A plate with a drone's spray equipment hangs 26 mm below the hull's belly, and this part is the rearmost of three crosswise supports between them. Measured from the plate's centre line, M3 nuts in the hull and holes in the plate line up at 31 mm to either side, and the plate has two more 3.4 mm holes at 24.5 mm; it is 70 mm wide and reaches 7 mm behind the line of holes. The plate has to come off the hull as a unit with this part still on it. The whole payload is 3 kg at up to 2 g, shared by six such hull screws, in constant spray, for 100 aircraft a year.

The part is a spacer first. Long screws pass from the plate through it into the hull, and it must not give as they are tightened. Metal does not creep under that clamping as plastic would, so it is a bar of 6061, 70 mm wide, 26 mm high and 8 mm thick. The payload itself is light: 59 N over six screws is 10 N each on average.

The hull screws run in plain 3.4 mm holes through the full height, with solid metal around them. Just inboard, at 24.5 mm, two blind M3 threads take short screws from below. These keep the hanger on the plate when the long screws are out.

Between the screws little load is left, so six windows of 12 x 9 mm lighten the middle. The webs between them are 2.5 to 3 mm. Their 3.2 mm corners suit an ordinary cutter, and all are milled from one side. Anodising protects it from the spray.

The model, in CadQuery:

```python
"""Hanger."""

import math
import cadquery as cq

SIDES = [-1, 1]
M3_CLEAR = 3.4
COARSE = {3: 0.5}
POCKET_R = 3.2
BELLY_Z = 327
PLATE_Z = 299
PLATE_T = 2
PLATE_HALF = 35
HANGER_T = 8
HANGER_SCREW_Y = 31
BLOCK_SCREW_Y = 24.5
HANGER_H = BELLY_Z - PLATE_Z - PLATE_T


def tan(a):
    return math.tan(math.radians(a))


def tapped(size, thread):
    """What a tapped hole takes away, upwards from the origin: the thread at its major diameter, the drill with its point."""
    pitch = COARSE[size]
    r = (size - pitch) / 2
    depth = thread + 3 * pitch
    return (
        cq.Workplane("XZ")
        .polyline([(0, 0), (size / 2, 0), (size / 2, thread), (r, thread), (r, depth), (0, depth + r / tan(59))])
        .close()
        .revolve(360, (0, 0, 0), (0, 1, 0))
    )


pockets = (
    cq.Workplane("YZ", origin=(0, 0, HANGER_H / 2))
    .rarray(14.5, 12, 3, 2)
    .rect(12, 9)
    .extrude(HANGER_T / 2, both=True)
    .edges("|X")
    .fillet(POCKET_R)
)

hanger = (
    cq.Workplane("XY")
    .box(HANGER_T, 2 * PLATE_HALF, HANGER_H, centered=(True, True, False))
    .edges("|X")
    .fillet(2)
    .cut(pockets)
    .faces(">Z")
    .workplane(origin=(0, 0, HANGER_H))
    .pushPoints([(0, s * HANGER_SCREW_Y) for s in SIDES])
    .hole(M3_CLEAR)
)

for s in SIDES:
    hanger = hanger.cut(tapped(3, 7.5).translate((0, s * BLOCK_SCREW_Y, 0)))

result = hanger
```
